A processor heat sink needs a piece that takes heat from the processor's lid and also carries the clamping force. Measure from the lid's centre, in mm.

- The lid is 72 × 51 (x by y) and gives off 165 W; all of it must be covered.
- Two nuts at (0, ±33) each press down with up to 665 N, through an aluminium base soldered to the upper face.
- Below that base each nut carries a ring of 8 diameter, which moves up and down and floats 0.4 sideways. The nut's end reaches 4.5 below the upper face and must not touch anything under the contact face.
- Two flat heat pipes are soldered across the upper face.
- The base ends at y = ±39 and needs a wall around this piece.
- The contact face must be flat within 0.08 after soldering.
- The sink may weigh 450 g in all.

Heat has to spread sideways from the lid while the same piece bends between two nuts, so half-hard copper suits both jobs. It is blanked from strip at one thickness, and its face is skimmed after soldering to remove any distortion.

The body is 75 × 54, which overlaps the lid by 1.5 all round. Copper stops there to save mass, except for an arm 28 wide under each nut. The arms end at y = ±36.5, inside the base.

Each arm is an open fork 9.4 wide, which leaves 0.7 around the nut's 8 mm ring. A closed hole with a 4.8 wall would reach y = 42.5, beyond the base.

The 4.8 thickness keeps the nut's end 0.3 above the contact face. It also holds the average bending stress at mid-span to 665 × 20.25 / (75 × 4.8² / 6) = 47 MPa, against a yield of about 200. Corners are rounded to 3 for the blanking die.

CAD program (CadQuery, mm):

```python
"""Contact plate."""

import cadquery as cq

NUT_Y = 33
PLATE_L = 75
PLATE_W = 54
PLATE_T = 4.8
PLATE_R = 3
FORK_W, FORK_Y, FORK_GAP = 28, 36.5, 9.4  # a fork under each nut takes the clamp load, so that no solder has to


def plate_blank():
    """A rectangle over the lid, with an arm under each nut."""
    arms = cq.Workplane("XY").rect(FORK_W, 2 * FORK_Y).extrude(PLATE_T)
    return cq.Workplane("XY").rect(PLATE_L, PLATE_W).extrude(PLATE_T).union(arms).edges("|Z").fillet(PLATE_R)


slots = (
    cq.Workplane("XY")
    .pushPoints([(0, NUT_Y + FORK_GAP / 2), (0, -NUT_Y - FORK_GAP / 2)])
    .slot2D(2 * FORK_GAP, FORK_GAP, 90)
    .extrude(PLATE_T)
)

plate = (
    plate_blank()
    .cut(slots)
    .edges("|Z")
    .filter(lambda e: abs(e.Center().y) > NUT_Y + 1 and abs(e.Center().x) < FORK_GAP / 2 + 1)
    .fillet(PLATE_R)
)

result = plate
```
